Needed: the middle bone of a robotic hand's little finger, 20 a year. Datum: the pin nearer the palm; x along the bone, y along the pin, z toward the palm side.

- Near joint: a tongue 5.4 mm wide, which meets the straight bone 6 mm from the pin. Bend 0 to 100°.
- Far joint: pin at (20, 0, -1), bend 0 to 90°. The fingertip's fork is 6 mm wide inside and 12.5 mm outside, 5.6 mm in radius, its floor 5 mm from the pin.
- Both pins are slotted M2 x 12 screws with plain shanks and 2.5 mm of thread.
- A 0.5 mm closing line passes 3.3 and 2.2 mm to the palm side of the pins. A 1.5 mm elastic cord passes 3.9 and 3.4 mm behind them.
- The line can pull 50 N when its servo stalls.
- Students knock it about; it is stored at up to 50 °C.

Two joints only 20 mm apart leave little room for a bone. The fork's floor is 6 mm from the near pin, and the next bone's cheeks need a 6.1 mm radius round the far one. That leaves 7.9 mm of full body between them, so I keep the waist wide, at 10.5 mm.

The cheeks are 15 mm across with a 6 mm slot. Their pin hole is 2.1 mm, then a 1.7 mm pilot in the far cheek, where the shank stops before the screw can clamp the joint.

The far tongue is 5.4 mm wide. A groove in it leaves a round drum, set 0.35 mm toward the back, which gives line and cord their different arms. The line's channel is 2 mm square with rounded lips.

PETG, printed on the flattened back, puts the layers along the bone; the pin holes are drilled afterwards.

CAD program (build123d, mm):

```python
"""Little finger middle."""

import math
from collections import namedtuple
from build123d import *

UP = (Align.CENTER, Align.CENTER, Align.MIN)
DOWN = (Align.CENTER, Align.CENTER, Align.MAX)
LEAD_IN = 0.5
Pin = namedtuple("Pin", "d long thread pitch pilot")
THIN_PIN = Pin(2, 12, 2.5, 0.4, 1.7)
Knuckle = namedtuple("Knuckle", "wide bulb back tongue crotch arm cord duct pin notch bend mouth dip", defaults=[0])
SMALL_MIDDLE = Knuckle(15, 6.8, 5.8, 5.4, 6, 3.3, 3.9, 3.5, THIN_PIN, 0, 100, 4.6, 0.7)
SMALL_END = Knuckle(12.5, 5.6, 4.8, 5.4, 5, 2.2, 3.4, 2.6, THIN_PIN, 0, 90, 3.2)
SIDE_PLAY, RIM_PLAY, STOP_PLAY, BACK_NOTCH = 0.3, 0.5, 0.1, 4
PIN_SNUG, PIN_PLAY, PIN_IN = 0.1, 0.2, 0.6  # a pin is snug in the cheeks and free in the tongue; its shank stops PIN_IN deep in the far cheek
LINE_D, CORD_D = 0.5, 1.5  # braided polyethylene line of 350 N, and braided elastic cord of 2 mm as it is when stretched
CHANNEL, ROOF, LIP = 2, 0.3, 1.8  # the line's square channel: its roof lies just over the line and ends in round lips
CORD_WAY, GROOVE_W = 2.2, 2.4
DRUM_REACH = 3.6  # a drum of larger radius is cut to this along the bone, and so is oval; this bone's is smaller, and round
KNOT_D, KNOT_X, KNOT_FLOOR, KNOT_HOLE = 4.6, 6.5, 1, 2.6  # the knots' pocket in a tip, beyond its fork, and its hole through the back
BEAD_Z = 5.4
CROWN, BELLY = 0.8, 3.3  # so much of a bone's rounded back is cut flat, to print on; so much lies over its channel
Bone = namedtuple("Bone", "long waist near far side", defaults=[1])  # side: the cheek that its pin goes in at
LITTLE_MIDDLE_BONE = Bone(20, 10.5, SMALL_MIDDLE, SMALL_END)


def point(place, *at):
    return (place * Pos(*at)).position


def polar(r, angle):
    return Vector(r * math.cos(math.radians(angle)), r * math.sin(math.radians(angle)))


def facing(at, way):
    """A place whose z points that way."""
    return Plane(at, z_dir=way).location


def far_knuckle(bone):
    """The next pin lies nearer the back, so that the back of the finger is straight."""
    return Pos(bone.long, 0, bone.far.back - bone.near.back)


def cord_exit(k):
    """How far before its pin the cord's channel opens into the groove of a tongue."""
    return k.bulb + 0.7


def line_exit(k):
    """The end of the roof of the line's channel in a tongue."""
    return Vector(-k.mouth, 0, k.arm + ROOF - k.dip)


def drum(k):
    """The round floor of a tongue's groove, which line and cord run on: how far its centre lies to the palm side of the pin, and its radius."""
    palm_side, back = k.arm - LINE_D / 2, k.cord - CORD_D / 2
    return (palm_side - back) / 2, (palm_side + back) / 2


def pin_seat(bone):
    """Where the shank of a bone's pin stops; its z points to the slotted end."""
    return facing((0, -bone.side * (bone.near.tongue / 2 + SIDE_PLAY + PIN_IN), 0), (0, bone.side, 0))


def cut_bore(a, b, d, past=0.0):
    """A straight hole from a to b, and past both."""
    a, b = Vector(a), Vector(b)
    with Locations(facing((a + b) / 2, b - a)):
        Cylinder(d / 2, (b - a).length + 2 * past, mode=Mode.SUBTRACT)


def cut_mouths(places, d):
    """The lead-in of a hole that starts at each place and runs along its -z."""
    with Locations(*[place * Pos(0, 0, -LEAD_IN) for place in places]):
        Cone(d / 2 - 0.05, d / 2 + 2 * LEAD_IN, 2 * LEAD_IN + 0.05, align=UP, mode=Mode.SUBTRACT)


def section(x, wide, top, belly, full):
    """A bone's outline at x; full is 2 for an ellipse, and more for a squarer one."""
    ring = [polar(1, 360 * k / 16 - 90) for k in range(16)]
    ring = [p / (abs(p.X) ** full + abs(p.Y) ** full) ** (1 / full) for p in ring]
    points = [(x, p.X * wide / 2, (top + belly) / 2 + p.Y * (belly - top) / 2) for p in ring]
    return Face(Wire([Edge.make_spline(points, periodic=True, parameters=list(range(17)))]))


def sections(rows, start=0.0, end=0.0, full=2.2):
    """Outlines through rows (x, width, back, belly) that flow into each other; start and end are the depths of domes."""
    def dome(row, depth):
        x, wide, top, belly = row
        mid, half = (top + belly) / 2, (belly - top) / 2
        return [(x + depth * p.Y, wide * p.X, mid - half * p.X, mid + half * p.X) for p in (polar(1, a) for a in (20, 38, 54, 68, 79))] if depth else []

    between = []
    for a, b in zip(rows, rows[1:]):
        steps = max(round((b[0] - a[0]) / 3.5), 1)
        for t in (k / steps for k in range(steps)):
            ease = t * t * (3 - 2 * t)
            between.append((a[0] + (b[0] - a[0]) * t, *(u + (v - u) * ease for u, v in zip(a[1:], b[1:]))))
    return [section(*row, full) for row in dome(rows[0], -start)[::-1] + between + [rows[-1]] + dome(rows[-1], end)]


def cut_tongue(k, at, over=0):
    """Leaves the tongue of a knuckle, with a stop at each end of its bend."""
    far, rim, room = 3 * k.bulb, k.crotch - RIM_PLAY, k.bulb + RIM_PLAY
    side = Plane(at * Plane.XZ.location)
    shut = [polar(k.crotch - STOP_PLAY, k.bend) + polar(along, k.bend + 90) for along in (0, 0.9 * k.bulb + 0.4)]
    nose = [polar(k.crotch, -over) + polar(along, -over - 90) for along in (0.1 * k.back, 0.5 * k.back)]
    with BuildSketch(side) as swept:  # what the fork's floor sweeps
        Polygon((0, 0), (0, -far), (far, -far), (far, far), shut[1] + polar(far, k.bend), shut[1], shut[0], align=None)
        Circle(rim, mode=Mode.SUBTRACT)
        Polygon((0, 0), (0, -rim), polar(rim, -62 - over / 2), nose[1], nose[0], polar(rim, 12 - over), align=None, mode=Mode.SUBTRACT)
    extrude(swept.sketch, amount=k.wide, both=True, mode=Mode.SUBTRACT)
    for way in (1, -1):
        with BuildSketch(side.offset(way * k.tongue / 2)) as cheek:  # room for a cheek
            Circle(room)
            edge = polar(room, k.bend + 90)
            Polygon((0, 0), (0, -far), (far, -far), (far, far), edge + polar(far, k.bend), edge, align=None)
        extrude(cheek.sketch, amount=k.wide, dir=side.z_dir * way, mode=Mode.SUBTRACT)
    cut_bore(point(at, 0, -k.tongue, 0), point(at, 0, k.tongue, 0), k.pin.d + PIN_PLAY)
    cut_mouths([at * facing((0, way * (k.tongue / 2 + 0.2), 0), (0, way, 0)) for way in (1, -1)], k.pin.d + PIN_PLAY)


def cut_groove(k, at, back):
    """The groove for line and cord round a tongue's drum; it runs on so far along the back."""
    far, mouth, (centre, radius) = 2 * k.bulb, line_exit(k), drum(k)
    under, over = GROOVE_W / 2 - k.duct, mouth.Z - CHANNEL
    with BuildSketch(Plane(at * Plane.XZ.location)) as groove:
        Polygon((0, under), (-back, under), (-back, -far), (far, -far), (far, far), (mouth.X, far), (mouth.X, over), (0, over), align=None)
        with Locations((0, centre)):
            Ellipse(min(radius, DRUM_REACH), radius, mode=Mode.SUBTRACT)
    extrude(groove.sketch, amount=GROOVE_W / 2, both=True, mode=Mode.SUBTRACT)


def cut_channel(a, b, at, lips=(LIP, LIP)):
    """The line's channel under a roof from a to b."""
    high = max(a.Z, b.Z) + 2 * LIP
    with BuildSketch(Plane(at * Plane.XZ.location)) as channel:
        Polygon((a.X - LEAD_IN, a.Z - CHANNEL), (a.X, a.Z - CHANNEL), (b.X, b.Z - CHANNEL), (b.X + LEAD_IN, b.Z - CHANNEL),
                (b.X + LEAD_IN, high), (a.X - LEAD_IN, high), align=None)
        add(rounded([(a.X, a.Z, lips[0]), (b.X, b.Z, lips[1]), (b.X, high, 0), (a.X, high, 0)]), mode=Mode.SUBTRACT)
    extrude(channel.sketch, amount=CHANNEL / 2, both=True, mode=Mode.SUBTRACT)


def cut_fork(bone):
    """The slot between the cheeks, and the pin's hole through them: plain as far as its seat, then a pilot for its thread."""
    k = bone.near
    half, flare = k.tongue / 2 + SIDE_PLAY, 0.8 * k.bulb
    with BuildSketch() as slot:  # its mouth flares, as a lead-in
        side = [(k.crotch, half), (-flare, half), (-flare - 4, half + 4 * LEAD_IN)]
        Polygon(*side, *[(x, -y) for x, y in side[::-1]], align=None)
    extrude(slot.sketch, amount=2 * k.bulb, both=True, mode=Mode.SUBTRACT)
    if k.notch:
        with Locations((k.crotch, 0, BACK_NOTCH - k.back)):
            Box(2 * k.notch, 2 * half, k.bulb, align=DOWN, mode=Mode.SUBTRACT)
    with Locations(pin_seat(bone)):
        Cylinder((k.pin.d + PIN_SNUG) / 2, k.wide, align=UP, mode=Mode.SUBTRACT)
        Cylinder(k.pin.pilot / 2, k.wide, align=DOWN, mode=Mode.SUBTRACT)
    cut_mouths([facing((0, bone.side * k.wide / 2, 0), (0, bone.side, 0))], k.pin.d + PIN_SNUG)


def line_roof(bone):
    """The ends of the roof of the line's channel, on a bone's palm side."""
    k = bone.near
    end = point(far_knuckle(bone), *line_exit(bone.far)) if bone.far else Vector(k.crotch + KNOT_X - KNOT_D / 2 + LEAD_IN, 0, BEAD_Z - k.back + CHANNEL / 2)
    return Vector(k.crotch, 0, k.arm + ROOF), end


def cord_channel(bone):
    """The ends of the elastic cord's channel, in a bone's back."""
    k = bone.near
    end = point(far_knuckle(bone), -cord_exit(bone.far), 0, -bone.far.duct) if bone.far else Vector(k.crotch + KNOT_X - KNOT_D / 3, 0, -k.duct)
    return Vector(k.crotch, 0, -k.duct), end


def rounded(corners):
    """A polygon whose corners are x, y and a radius."""
    with BuildSketch(mode=Mode.PRIVATE) as outline:
        Polygon(*[(x, y) for x, y, r in corners], align=None)
        for x, y, r in corners:
            if r:
                fillet(outline.vertices().sort_by_distance((x, y, 0))[0], r)
    return outline.sketch


bone = LITTLE_MIDDLE_BONE

k, top = bone.near, -bone.near.back - CROWN
rows = [(0, k.wide, -k.bulb, k.bulb)]
if bone.far:
    a, b = line_roof(bone)
    waist = min(1.7 * k.bulb, 0.55 * bone.long)
    head = (max(0.82 * bone.far.wide, bone.waist), top, far_knuckle(bone).position.Z + bone.far.crotch + CROWN)
    rows += [(waist, bone.waist, top, a.Z + (b.Z + bone.far.dip - a.Z) * (waist - a.X) / (b.X - a.X) + BELLY),
             (bone.long - 0.5 * bone.far.bulb, *head), (bone.long + bone.far.crotch + 1, *head)]
else:
    rows += [(bone.long - 0.7 * bone.waist, bone.waist, top + 0.3, bone.waist - k.back - 0.8)]
with BuildPart() as part:
    loft(sections(rows, start=k.bulb, end=0 if bone.far else 0.7 * bone.waist))
    split(bisect_by=Plane.XY.offset(-k.back))
    cut_fork(bone)
    if bone.far:
        cut_tongue(bone.far, far_knuckle(bone))
        cut_groove(bone.far, far_knuckle(bone), cord_exit(bone.far))
    else:
        with Locations((k.crotch + KNOT_X, 0, KNOT_FLOOR - k.back)):
            Cylinder(KNOT_D / 2, 3 * k.bulb, align=UP, mode=Mode.SUBTRACT)
            Cylinder(KNOT_HOLE / 2, k.bulb, align=DOWN, mode=Mode.SUBTRACT)
    cut_channel(*line_roof(bone), Location(), (LIP, LIP if bone.far else 0))
    cut_bore(*cord_channel(bone), CORD_WAY, past=0.5)

result = part.part
```
